- Closes the open rear end of a robot's elbow housing. It comes off whenever a wrist motor is unplugged.
- Datum: centre of the housing's round mouth.
- Mouth: flat face 170 mm across with a 150 mm bore. A side pocket 84 mm wide runs out to x = -115 mm.
- Seven M4 threads: five at 80 mm radius, at 0°, ±55° and ±115° from +x; two at (-108, ±34).
- Cables behind it come as near as 3.5 mm to the face.
- Somebody may lean on it with 200 N.
- It moves with the arm, so it should be light. Dust and coolant splash must stay out.
- Needed: 300 a year.

The mouth is flat, so a flat sheet closes it with no forming, on a film of liquid gasket. Stiffness against the cables sets the thickness. For a 150 mm disc that merely rests on its edge, 200 N in the middle bends 2 mm of aluminium by about 1.1 mm. The pocket lengthens the opening, but even a 200 mm disc, which would span both, bends by only about 2 mm, and the cables are 3.5 mm away. At 1 mm the same formula gives over 8 mm for the small disc, but it no longer holds there: a sheet that bends by more than its thickness also stretches, which stiffens it. With that counted, the small disc bends by about 2.8 mm and the large one by about 3.6 mm, so a 1 mm sheet could press on the cables.

I choose 5052-H32 because it is light and stands coolant. Laser cutting gives outline and holes in one step.

The round part is 168 mm across and the pocket's part 81 mm wide, so the edge stays at least 1 mm inside the painted housing and a small misfit doesn't show as an overhang. The seven holes are 4.5 mm, the usual clearance for M4.

The model, in CadQuery:

```python
"""Rear cover."""

import math
import cadquery as cq

CLEAR = {3: 3.4, 4: 4.5, 5: 5.5, 6: 6.6, 8: 9, 10: 11, 16: 18}
BARREL_D, BARREL_BORE = 170, 150
SIDE_W = 84
SIDE_Y = -115
ELBOW_LID_T = 2


def polar(r, degrees):
    return r * math.cos(math.radians(degrees)), r * math.sin(math.radians(degrees))


ELBOW_LID_HOLES = [polar(BARREL_BORE / 2 + 5, a) for a in (0, 55, 115, -115, -55)] + [(SIDE_Y + 7, j * (SIDE_W / 2 - 8)) for j in (-1, 1)]

side = (
    cq.Workplane("XY")
    .center(SIDE_Y / 2 + 1, 0)
    .rect(-SIDE_Y - 1, SIDE_W - 3)
    .extrude(ELBOW_LID_T)
    .edges("|Z")
    .fillet(4)
)
holes = cq.Workplane("XY").pushPoints(ELBOW_LID_HOLES).circle(CLEAR[4] / 2).extrude(ELBOW_LID_T)

cover = cq.Workplane("XY").circle(BARREL_D / 2 - 1).extrude(ELBOW_LID_T).union(side).cut(holes)

result = cover
```
